- Holds the two bearings of a hollow drive shaft inside a robot's wrist, so that shaft and bevel gear can be built up on the bench.
- Datum: the wrist body's rear face; distances run forward, into the body.
- Body: a recess of 100.1 mm to a depth of 8, then a bored 86 mm hole to 55, then a rough cast passage of 88 mm to 215.
- Bearings: 40 × 62 × 12 mm, from 3 to 15 and from 154.5 to 166.5.
- The shaft is 46 mm thick between them and turns at up to 1,650 rpm.
- The bevel gear's back is at 169 and its teeth push sideways at about 191, with 1.2 kN at peak.
- Behind the body a reducer is bolted on. It has a 100.04 mm recess, 5 deep, and must be centred on the body.
- Runs in grease. 1,000 a year.

A bevel gear runs quietly only if its shaft runs true, and the two bearings lie about 150 mm apart, the front one in a rough cast passage. Boring both seats deep in the casting would be slow and hard to align. In a separate sleeve both can be ground in one holding.

I turn it from thick C45 tube. It presses into the body's 86 mm hole with 0.06 mm over 28 mm of length. Ahead of that it slims to 78 mm and clears the cast passage by 5 mm all round.

Both seats are 62 mm, with a 56 mm bore between them whose ends are the bearings' shoulders. That bore leaves 5 mm round the shaft. The wall at the front seat is still 8 mm, where the gear's push arrives.

From the flange to a depth of 22 the outside is turned down to 85.5 mm, for the rear seat's sake. That seat runs to 15. A press that began right at the flange, 8 mm into the body, would close the seat's front half by about 0.02 mm, which can use up the bearing's play. Now the press begins 7 mm ahead of the seat.

The 100 mm flange is 12.5 mm long: 8 lie in the body and 4.5 stand out behind, where they centre the reducer. So one part lines up both.

The reducer's recess is 5 mm deep, so 0.5 mm stays free at its floor. If the flange filled the recess and came out slightly long, the reducer would rest on it and not on the body's face, where its screws must clamp it.

CAD program (CadQuery, mm):

```python
"""Cartridge. z runs forward from the floor of the reducer's recess, which lies 5 behind the wrist body's rear face."""

import cadquery as cq

LEAD_IN = 0.5
PRESS = 0.02
END_GAP = 0.5  # from the recess's floor to the flange, so that the reducer rests on the wrist body

LENGTH = 171
FRONT = END_GAP + LENGTH
FLANGE, RELIEF, SEAT, BODY = 100 / 2, 85.5 / 2, (86 + 3 * PRESS) / 2, 78 / 2
BEARING, BORE = 62 / 2, 56 / 2

# Behind the press the outside is relieved, so that the press doesn't close the rear bearing's seat. The flange keeps its lead-in there
outside = [
    (FLANGE - LEAD_IN, END_GAP),
    (FLANGE, END_GAP + LEAD_IN),
    (FLANGE, 13 - LEAD_IN),
    (FLANGE - LEAD_IN, 13),
    (RELIEF, 13),
    (RELIEF, 27),
    (SEAT, 27),
    (SEAT, 55 - LEAD_IN),
    (SEAT - LEAD_IN, 55),
    (BODY, 55),
    (BODY, FRONT - LEAD_IN),
    (BODY - LEAD_IN, FRONT),
]
bore = [
    (BEARING + LEAD_IN, END_GAP),
    (BEARING, END_GAP + LEAD_IN),
    (BEARING, 20),
    (BORE + LEAD_IN, 20),
    (BORE, 20 + LEAD_IN),
    (BORE, FRONT - 12 - LEAD_IN),
    (BORE + LEAD_IN, FRONT - 12),
    (BEARING, FRONT - 12),
    (BEARING, FRONT - LEAD_IN),
    (BEARING + LEAD_IN, FRONT),
]

result = (
    cq.Workplane("XZ")
    .polyline(outside + bore[::-1])
    .close()
    .revolve(360, (0, 0, 0), (0, 1, 0))
)
```
